A brake sits between the motor and the reducer of each screw drive on an amphibious rover. Design the piece that joins the two and houses the brake.

- Reducer face: 114.3 mm recess, 4 mm deep. Its input sleeve stands out 7 mm.
- Motor face: 114.3 mm spigot, 3 mm long. The brake, 103 mm in diameter and 43 long, ends 3 mm in front of this face. Its lead runs out through the motor.
- Four 3/8 inch screws on a 149.2 mm circle pass through from the reducer's flange, which is 130 mm square.
- The brake must stay dry and must not draw water in as it cools.
- With the power off, a 6 mm key must reach the brake's release, in its side 31 mm from the motor face.
- The motor weighs about 10 kg and hangs from this joint.
- 48 a year, hosed down often.

I mill it from a 6061-T6 block, 130 mm square like the flange it bolts to. The corners then hold the four screws, and the middle is free for a 106 mm bore round the brake.

The length adds up from the parts inside: 7 mm of sleeve, 5 of air, 43 of brake and 3 at the motor make 58 mm. A 3 mm spigot on one face and a 4 mm recess on the other carry the 114.3 mm fit through, so motor and reducer stay in line.

O-ring grooves of 120 mm bore in both faces seal the brake's room. They run inside the screw holes, so the screws stay outside the dry space.

A sealed room that warms and cools will suck water past its seals. Two M16 x 1.5 ports cross the side walls level with the release. One takes a pressure vent. The other takes a plug that comes out for the key.

The part in CadQuery (millimetres):

```python
"""Motor mount. Joins reducer and motor, and keeps the brake dry between two O-rings.

z = 0 is the reducer's face, and the motor's face lies at z = 58. The figures named _Z count from a point 337 mm behind the reducer's face."""

import math
import cadquery as cq


def sin(degrees):
    return math.sin(math.radians(degrees))


def cos(degrees):
    return math.cos(math.radians(degrees))


def polar(radius, degrees):
    return radius * cos(degrees), radius * sin(degrees)


def circle_of(diameter, count, first=0):
    return [polar(diameter / 2, first + 360 * k / count) for k in range(count)]


CLEAR = {3: 3.4, 4: 4.5, 5: 5.5, 6: 6.6, 8: 9, 10: 11, 12: 13.5, 16: 17.5}  # clearance holes, ISO 273 medium
LEAD_IN = 0.5  # chamfer at the mouth of a seat
MOUNT_RING = (120, 2)
RING_GROOVE = {2.5: (3.6, 1.9), 2: (2.7, 1.5)}  # width and depth, by cord
REDUCER_FLANGE_Z = 337
MOTOR_Z = 395
MOUNT_SQUARE, MOTOR_PILOT, MOTOR_BOLTS = 130, 114.3, circle_of(149.2, 4, 45)  # NEMA 56C face
MOUNT_BORE, MOUNT_SPIGOT, MOUNT_RECESS = 106, 3, 4  # NEMA 56C: a spigot for the reducer's recess, a recess for the motor's spigot
MOUNT_PORT, RELEASE_Z = (16, 1.5), 364  # a tapped port on each side of the brake: a vent inboard, and outboard a plug over its hand release


def face_groove(ring, face, inward):
    inner, (wide, deep) = ring[0] / 2, RING_GROOVE[ring[1]]
    return cq.Workplane("XY", origin=(0, 0, face)).circle(inner + wide).circle(inner).extrude(inward * deep)


MOUNT_LONG = MOTOR_Z - REDUCER_FLANGE_Z

spigot = (
    cq.Workplane("XY")
    .circle(MOTOR_PILOT / 2 - 0.03)
    .extrude(-MOUNT_SPIGOT)
    .faces("<Z")
    .edges()
    .chamfer(LEAD_IN)
)

mount = (
    cq.Workplane("XY")
    .rect(MOUNT_SQUARE, MOUNT_SQUARE)
    .extrude(MOUNT_LONG)
    .edges("|Z")
    .fillet(12)
    .cut(cq.Workplane("XY").pushPoints(MOTOR_BOLTS).circle(CLEAR[10] / 2).extrude(MOUNT_LONG))
    .union(spigot)
    .cut(cq.Workplane("XY").circle(MOUNT_BORE / 2).extrude(2 * MOUNT_LONG, both=True))
    .cut(cq.Workplane("XY", origin=(0, 0, MOUNT_LONG)).circle(MOTOR_PILOT / 2).extrude(-MOUNT_RECESS))
    .faces(">Z")
    .edges(cq.selectors.RadiusNthSelector(-1))
    .chamfer(LEAD_IN)
)

for face, inward in ((0, 1), (MOUNT_LONG, -1)):
    mount = mount.cut(face_groove(MOUNT_RING, face, inward))

port = (
    cq.Workplane("XZ", origin=(0, 0, RELEASE_Z - REDUCER_FLANGE_Z))
    .circle(MOUNT_PORT[0] / 2)
    .extrude(MOUNT_SQUARE, both=True)
)

result = mount.cut(port)
```
